- Keeps water and grit off a brake piston while the piston moves out of its cylinder.
- Datum: the cylinder's mouth face; depths are measured into the cylinder.
- Cylinder: groove 65.6 mm in diameter, 2.3 to 6 mm deep in a 63 mm seat.
- A sprung ring of 1.5 mm wire, 61 mm in mean diameter, holds the boot's outer edge there, centred 4 mm deep.
- Piston: groove 43.5 mm in diameter, 3 mm wide, 2.5 to 5.5 mm deep with new pads. The nose in front of it is 46 mm.
- Motion: piston 20 mm out, 1 mm in.
- The pad's back lies 4 mm outside the mouth when the pads are new.
- Brake fluid, salt water, heat up to 150 °C.
- Quantity: 100,000 a year.

The boot has to fold into a ring only 8.5 mm wide, between nose and seat, and still reach 20 mm further out. I use a bellows with a 0.9 mm wall, pressed in EPDM.

Its folds lie one inside the other. Along the wall they measure about 29 mm. At full stroke the straight line between the ends is √(22² + 7.6²) = 23 mm, so the boot unfolds and is not stretched. Folded, it stands 1.75 mm out of the mouth, clear of the pad.

The inner lip is moulded with a 42 mm bore and stretched into the piston's groove. The outer bead is 66.1 mm, 0.5 mm over its groove, so it is squeezed. A round channel in its bore seats the wire ring.

The model, in FreeCAD:

```python
"""Piston boot."""

import FreeCAD as App
import Part
from FreeCAD import Vector

DISC_T = 17
DISC_Z = 45.5
PAD_T = 16
MOUTH_Z = 74
SEAL_GROOVE_W = 3.7
BOOT_SEAT_Z = 80
BOOT_GROOVE_D = 65.6
BOOT_GROOVE_W = SEAL_GROOVE_W
PISTON_Z = DISC_Z + DISC_T / 2 + PAD_T
NOSE_L = 9.5
PISTON_GROOVE_D = 43.5
PISTON_GROOVE_W = 3
BOOT_T = 0.9
PISTON_STRETCH = 1.035
SQUEEZE = 0.5
PISTON_FOLDS = [(23.9, 3.5), (23.9, -1.3), (25.6, -1.3), (25.6, 4.6), (27.3, 4.6), (27.3, -1.3), (29, -1.3), (29, 5.5), (31.5, 5.5)]  # r, z from the mouth
FOLD_R, BEAD_BORE = 0.8, 61.4
RING_R = 30.5
RING_WIRE = 1.5
RING_Z = BOOT_SEAT_Z - 2


def strip(path, radius, thickness):
    """The section of a thin wall along a square-cornered path, first leg down, with round corners."""
    edges = []
    last = Vector(path[0][0] - thickness / 2, 0, path[0][1])
    # up one side of the wall and back along the other
    for way in (path, path[::-1]):
        points = [Vector(r, 0, z) for r, z in way]
        steps = [(b - a).normalize() for a, b in zip(points, points[1:])]
        sides = [Vector(-step.z, 0, step.x) * (thickness / 2) for step in steps]
        start = points[0] + sides[0]
        edges.append(Part.LineSegment(last, start).toShape())
        last = start
        for i, corner in enumerate(points[1:-1]):
            a = corner - steps[i] * radius + sides[i]
            b = corner + steps[i + 1] * radius + sides[i + 1]
            centre = corner - steps[i] * radius + steps[i + 1] * radius
            middle = centre + (corner - centre).normalize() * (a - centre).Length
            edges.append(Part.LineSegment(last, a).toShape())
            edges.append(Part.Arc(a, middle, b).toShape())
            last = b
        end = points[-1] + sides[-1]
        edges.append(Part.LineSegment(last, end).toShape())
        last = end
    return Part.Face(Part.Wire(edges))


def ring(outside, low, high, inside):
    base = Vector(0, 0, low)
    return Part.makeCylinder(outside / 2, high - low, base).cut(
        Part.makeCylinder(inside / 2, high - low, base)
    )


lip, bead = PISTON_Z + NOSE_L - MOUTH_Z, BOOT_SEAT_Z - MOUTH_Z
folds = strip(PISTON_FOLDS, FOLD_R, BOOT_T).revolve(Vector(0, 0, 0), Vector(0, 0, 1), 360)
wire_seat = Part.makeTorus(RING_R, RING_WIRE / 2, Vector(0, 0, RING_Z - MOUTH_Z))

result = (
    folds
    .fuse(ring(2 * PISTON_FOLDS[0][0] + BOOT_T, lip - PISTON_GROOVE_W, lip, PISTON_GROOVE_D / PISTON_STRETCH))
    .fuse(ring(BOOT_GROOVE_D + SQUEEZE, bead - BOOT_GROOVE_W, bead, BEAD_BORE))
    .cut(wire_seat)
    .removeSplitter()
)
Part.show(result)
```
